A robot's forearm is turned at the elbow by a gear wheel clamped between the two ears of its housing. The ears are 32 mm apart, with bosses 44 mm across whose faces are 20.2 mm apart, and three M4 bolts pass through both on a 34 mm circle round the elbow's 8 mm axle, which stands still while the wheel turns 150° about it. The mating pinion is a bought steel one: module 1.5, 12 teeth, 20° pressure angle, unshifted, 22 mm wide, its axis 51 mm from the elbow's. The wheel must pass on 6.8 N m in both directions, dry, at 30°/s. One wheel is wanted a year, for a room at up to 30 °C.

The centre distance fixes the teeth: 51 mm with module 1.5 is 68 teeth in all, so the wheel has 56. At 42 mm radius 6.8 N m is 162 N. With a 20 mm face and a form factor of 0.4, the tooth root sees 162 / (20 × 1.5 × 0.4) = 13.5 MPa, which PLA carries. It is printed lying flat with six walls, so that each tooth is solid.

A 12-tooth unshifted pinion is undercut. Its mate's teeth may stand out no more than about 1.15 mm before they dig into its roots; mine stand out 1.05 mm, 0.7 of the module. They are also cut 0.25 mm thin, to allow for printing errors.

The three bolts carry the torque, 133 N each, straight to the ears. The centre hole is 8.1 mm, reamed after printing to run on the axle, and it centres the wheel: the bolts are tightened on the bench with the axle through bearings and wheel, since the arm's fork later covers their heads. The wheel then sits within 0.05 mm. Toward the pinion that takes 0.05 × 2 × tan 20° = 0.04 mm of the 0.25 mm play, and half of the 0.1 mm that the tips have to spare. Nothing else centres the wheel. The bearings guide only the housing, and with a hole of 8.6 mm, well clear of the axle, the bolts' 4.5 mm holes in wheel and ears would let it be clamped 0.3 mm off. That would take 0.3 × 2 × tan 20° = 0.22 mm of the play, and three times what the tips have to spare.

The part in build123d (millimetres):

```python
"""Elbow wheel."""

from dataclasses import dataclass
from functools import cache
from math import acos, cos, degrees, pi, radians, sin, tan
from build123d import *

SHOULDER_Y, SHOULDER_Z = -82, 176  # the shoulder's axis, from the foot of the base's
UPPER_ARM = 310  # the shoulder's axis to the elbow's
LEAN = 46
BEND = 54
CLEAR = {2: 2.4, 3: 3.4, 4: 4.5, 5: 5.5, 6: 6.6}
CAP_HEAD = {3: (5.5, 2.5), 4: (7, 3), 5: (8.5, 4), 6: (10, 5)}  # ISO 4762: diameter, key
BUTTON_HEAD = {3: (5.7, 1.65, 2), 4: (7.6, 2.2, 2.5)}  # ISO 7380: diameter, height, key
SUNK_HEAD = {3: (6.72, 1.86, 2), 4: (8.96, 2.48, 2.5)}  # ISO 10642: diameter, depth, key
PAN_HEAD = {2: (4, 1.6), 2.2: (4.2, 1.8), 5: (9.5, 4.15)}  # ISO 7045 and 7049: diameter, height
LOCK_NUT = {3: (5.5, 2.4, 4), 4: (7, 3.2, 5), 6: (10, 5.2, 7)}  # ISO 10511: across flats, hexagon, height
B608 = (8, 22, 7)
POST_FLATS, POST_H, POST_DEPTH = 5.5, 5, 3.5  # a D-sub connector's jack posts
BACKLASH = 0.25
STUB = 0.7
ELBOW_MODULE = 1.5
ELBOW_TEETH = 56
ELBOW_WHEEL_W = 20
EAR_X = (16, 27.3)
ELBOW_PCD = 34
ARM = Pos(0, SHOULDER_Y, SHOULDER_Z) * Rot(LEAN, 0, 0)
ELBOW = ARM * Pos(0, 0, UPPER_ARM) * Rot(BEND, 0, 0)
SIDES = (1, -1)  # near, far
UP = (0, 0, 1)
CUT = Mode.SUBTRACT


def polar(r, angle):
    return r * cos(radians(angle)), r * sin(radians(angle))


def way(frame, vector=UP):
    return [round(v, 6) + 0.0 for v in (frame * Pos(*vector)).position - frame.position]


def seat(at, out=UP, x=None):
    """A place whose z points out of the work."""
    return Plane(origin=at, x_dir=x, z_dir=out).location


def across(x, y=0, z=0, side=1, turn=0):
    """A place whose z lies across the arm, toward that side, and whose x is turned from Y toward Z."""
    return seat((x, y, z), (side, 0, 0), (0, *polar(1, turn)))


def rod(places, d, z0, z1, mode=Mode.ADD):
    with Locations(*[p * Pos(0, 0, (z0 + z1) / 2) for p in places]):
        Cylinder(d / 2, abs(z1 - z0), mode=mode)


def drill(places, d, z0, z1):
    rod(places, d, z0, z1, CUT)


def block(x, y, z, mode=Mode.ADD, at=Location()):
    with Locations(at * Pos(sum(x) / 2, sum(y) / 2, sum(z) / 2)):
        Box(abs(x[1] - x[0]), abs(y[1] - y[0]), abs(z[1] - z[0]), mode=mode)


def both(half):
    return -half, half


def outline(*points, mode=Mode.ADD):
    """A polygon, anticlockwise whichever way its corners are given."""
    area = sum(a[0] * b[1] - a[1] * b[0] for a, b in zip(points, points[1:] + points[:1]))
    Polygon(*(points if area > 0 else points[::-1]), align=None, mode=mode)


def turned(*points):
    """Revolves an outline of (radius, z) about Z."""
    with BuildSketch(Plane.XZ) as profile:
        outline(*points)
    revolve(profile.sketch, Axis.Z)


def hex_socket(key, top, depth):
    with BuildSketch(Plane.XY.offset(top)) as socket:
        RegularPolygon(key / 2, 6, major_radius=False)
    extrude(socket.sketch, amount=-depth, mode=CUT)


def gear_outline(module, teeth, play=0.0, addendum=1.0, only=None):
    """Involute teeth of 20 degrees, the first toward +x. only: the teeth of a sector."""
    r, angle = module * teeth / 2, radians(20)
    base, tip, root = r * cos(angle), r + module * addendum, r - module * 1.25
    involute = lambda a: tan(a) - a
    half = lambda at: degrees((pi * module / 2 - play) / (2 * r) + involute(angle) - involute(acos(base / max(at, base))))
    low, step = max(root, base), 360 / teeth
    flank = (low, (low + tip) / 2, tip)
    with BuildSketch() as tooth:
        with BuildLine():
            for way in SIDES:
                ThreePointArc(*[polar(at, way * half(at)) for at in flank])
                Line(polar(root - module, way * half(low)), polar(low, way * half(low)))
            for at, spread in ((root - module, half(low)), (tip, half(tip))):
                Line(polar(at, -spread), polar(at, spread))
        make_face()
    with BuildSketch() as gear:
        Circle(root)
        if only:
            outline((0, 0), *[polar(2 * r, k * step) for k in (only[0] - 0.4, *only, only[-1] + 0.4)], mode=Mode.INTERSECT)
        with Locations(*[Rot(0, 0, k * step) for k in only or range(teeth)]):
            add(tooth.sketch)
    return gear.sketch


@dataclass
class Fixing:
    """Like screws: where their heads bear, and the heat-set inserts that they reach through grip."""
    name: str
    kind: str
    d: float
    length: float
    frame: Location
    seats: list
    grip: float = 0
    insert_length: float = 0
    locked: bool = False

    def piece(self, what="screw"):
        return f"{self.name} {what}" + (", nylon patch" if self.locked and what == "screw" else "")

    @property
    def faces(self):
        return [s * Pos(0, 0, -self.grip) for s in self.seats]

    def clear(self, sink=0.0, wider=0.0):
        """Cuts the clearance holes, and the heads' counterbores to a height of sink."""
        seats = self.seats
        drill(seats, CLEAR[self.d] + wider, 0, -self.grip)
        if self.kind == "ISO10642":
            head = SUNK_HEAD[self.d][0]
            with Locations(*[s * Pos(0, 0, -(head - self.d) / 4) for s in seats]):
                Cone(self.d / 2, head / 2, (head - self.d) / 2, mode=CUT)
            drill(seats, head, 0, 1)
        elif sink:
            drill(seats, CAP_HEAD[self.d][0] + 1 + wider, 0, sink)

    def sockets(self, only=slice(None)):
        """Cuts the inserts' holes, deep enough for the screws' tips."""
        drill(self.faces[only], self.d + 1, 1, -max(self.insert_length, self.length - self.grip) - 1)

    def through(self, mouth, reach=40):
        """Cuts the holes of locking screws, which pass through their inserts and bear with their tips."""
        drill(self.faces, mouth, 0, reach)
        drill(self.faces, self.d + 1, 0, -self.insert_length)
        drill(self.seats, CLEAR[self.d], 0, -self.length - 1)

    def screws(self):
        return [self.frame * s * make_screw(self.kind, self.d, self.length) for s in self.seats]

    def inserts(self):
        return [self.frame * s * make_insert(self.d, self.insert_length) for s in self.faces]

    def washers(self, size):
        return [self.frame * s * Pos(0, 0, -size[2]) * make_washer(size) for s in self.seats]

    def nuts(self):
        return [self.frame * s * make_lock_nut(self.d) for s in behind(self.seats, self.grip)]

    def copies(self, what="screw", only=slice(None)):
        return [f"{self.piece(what)}-{k + 1}" for k in range(len(self.seats))][only]

    def steps(self, what="screw", only=slice(None), travel=None):
        """Puts them in along their holes, one step for each direction; nuts come from the rear."""
        ways, out = {}, -1 if what == "nut" else 1
        for copy, place in zip(self.copies(what, only), self.seats[only]):
            ways.setdefault(tuple(way(self.frame * place, (0, 0, out))), []).append(copy)
        return [{"put": copies, "from": list(w), "travel": travel or self.length + 60} for w, copies in ways.items()]


def behind(seats, depth):
    """The same places seen from the other side of the work."""
    return [s * Pos(0, 0, -depth) * Rot(180, 0, 0) for s in seats]


CAP = "ISO4762"
BUTTON = "ISO7380"
SUNK = "ISO10642"
GRUB = "ISO4026"
TAPPING = "TAPPING"
POST = "jack post"
ELBOW_FIX = Fixing("Elbow wheel", CAP, 4, 50, ELBOW, [across(EAR_X[1] - 4.5, *polar(ELBOW_PCD / 2, a)) for a in (0, 120, 240)], 2 * EAR_X[1] - 10)


@cache
def make_screw(kind, d, length):
    tip = 0.12 * d
    shank = [(0, -length), (d / 2 - tip, -length), (d / 2, tip - length)]
    with BuildPart() as screw:
        if kind == CAP:
            head, key = CAP_HEAD[d]
            turned(*shank, (d / 2, 0), (head / 2, 0), (head / 2, 0.9 * d), (head / 2 - 0.1 * d, d), (0, d))
            hex_socket(key, d, 0.55 * d)
        elif kind == SUNK:
            head, depth, key = SUNK_HEAD[d]
            turned(*shank, (d / 2, -depth), (head / 2, 0), (0, 0))
            hex_socket(key, 0, 0.7 * depth)
        elif kind == POST:
            turned(*shank, (d / 2, 0), (0, 0))
            with BuildSketch():
                RegularPolygon(POST_FLATS / 2, 6, major_radius=False)
            extrude(amount=POST_H)
            drill([Location()], d, POST_H - POST_DEPTH, POST_H)
        elif kind == GRUB:
            turned(*shank, (d / 2, 0), (0, 0))
            hex_socket(d / 2, 0, 0.4 * length)
        else:
            head, height = (BUTTON_HEAD if kind == BUTTON else PAN_HEAD)[d][:2]
            rim = (0.15 if kind == BUTTON else 0.45) * height
            if kind == TAPPING:
                shank = [(0, -length), (0.1 * d, -length), (d / 2, 0.8 * d - length)]
            with BuildSketch(Plane.XZ):
                with BuildLine():
                    Polyline((0.25 * head, height), (0, height), *shank, (d / 2, 0), (head / 2, 0), (head / 2, rim))
                    RadiusArc((head / 2, rim), (0.25 * head, height), -0.55 * head)
                make_face()
            revolve(axis=Axis.Z)
            if kind == BUTTON:
                hex_socket(BUTTON_HEAD[d][2], height, 0.7 * height)
            else:
                for a in (0, 90):
                    block(both(0.25 * head), both(0.06 * head), (0.45 * height, height), CUT, Rot(0, 0, a))
    return screw.part


@cache
def make_ring(bore_d, outside, z0, z1):
    with BuildPart() as ring:
        rod([Location()], outside, z0, z1)
        drill([Location()], bore_d, z0, z1)
    return ring.part


def make_insert(d, length):
    return make_ring(d, d + 1, -length, 0)


def make_washer(size):
    return make_ring(*size[:2], 0, size[2])


@cache
def make_lock_nut(d):
    flats, hexagon, height = LOCK_NUT[d]
    with BuildPart() as nut:
        with BuildSketch():
            RegularPolygon(flats / 2, 6, major_radius=False)
        extrude(amount=hexagon)
        turned((0, hexagon), (0.47 * flats, hexagon), (0.47 * flats, height - 0.5), (0.4 * flats, height), (0, height))
        drill([Location()], d, 0, height)
    return nut.part


with BuildPart() as wheel:
    with BuildSketch(Plane.YZ):
        add(gear_outline(ELBOW_MODULE, ELBOW_TEETH, BACKLASH, STUB))
        Circle(B608[0] / 2 + 0.05, mode=CUT)  # reamed after printing; the axle centres the wheel while its bolts are tightened
    extrude(amount=ELBOW_WHEEL_W / 2, both=True)
    ELBOW_FIX.clear()

result = wheel.part
```
